- This part trips the end switch of a gantry's carriage and must keep it tripped until the carriage stands still.
- The switch is an M12 flush inductive one with a 4 mm range. It looks straight down from the carriage, its face 12 mm above the beam's top.
- Datum: the point under the switch's axis when the carriage's shock absorber first touches its stop. The flag must begin 50 mm before it. The absorber can then give another 75 mm.
- Room: 40 mm wide; beyond the absorber's full stroke the beam's top is free for 100 mm.
- The beam is steel, welded and then painted.
- Chips and coolant; no load.
- 60 a year.

The switch must not clear again while the absorber is being pressed in, or the control would think the carriage was back in its range. So the flag covers the 50 mm before contact and the 75 mm of stroke, and runs on for 15 mm more. That is 140 mm, and the last 15 cover the 6 mm half-width of the switch's face.

Flat bar, 20 x 10, suits the other two sizes. A height of 10 mm leaves 2 mm to the switch, inside its 4 mm range. A width of 20 mm covers the 12 mm face with 4 mm on each side, which allows for errors in placing it.

It is sawn from S235 bar and welded to the beam, with no holes or further machining. A chip lying on the flag has 2 mm to pass under the switch.

The model, in CadQuery:

```python
"""Limit flag. Its length runs along z, from the end that the switch meets first, 50 mm before the datum; its width lies along x and its height along y."""

import cadquery as cq

ABSORBER_STROKE = 75
RESERVE = 50
FLAG = (20, 10, RESERVE + ABSORBER_STROKE + 15)

result = cq.Workplane("XY").box(*FLAG, centered=(True, True, False))
```
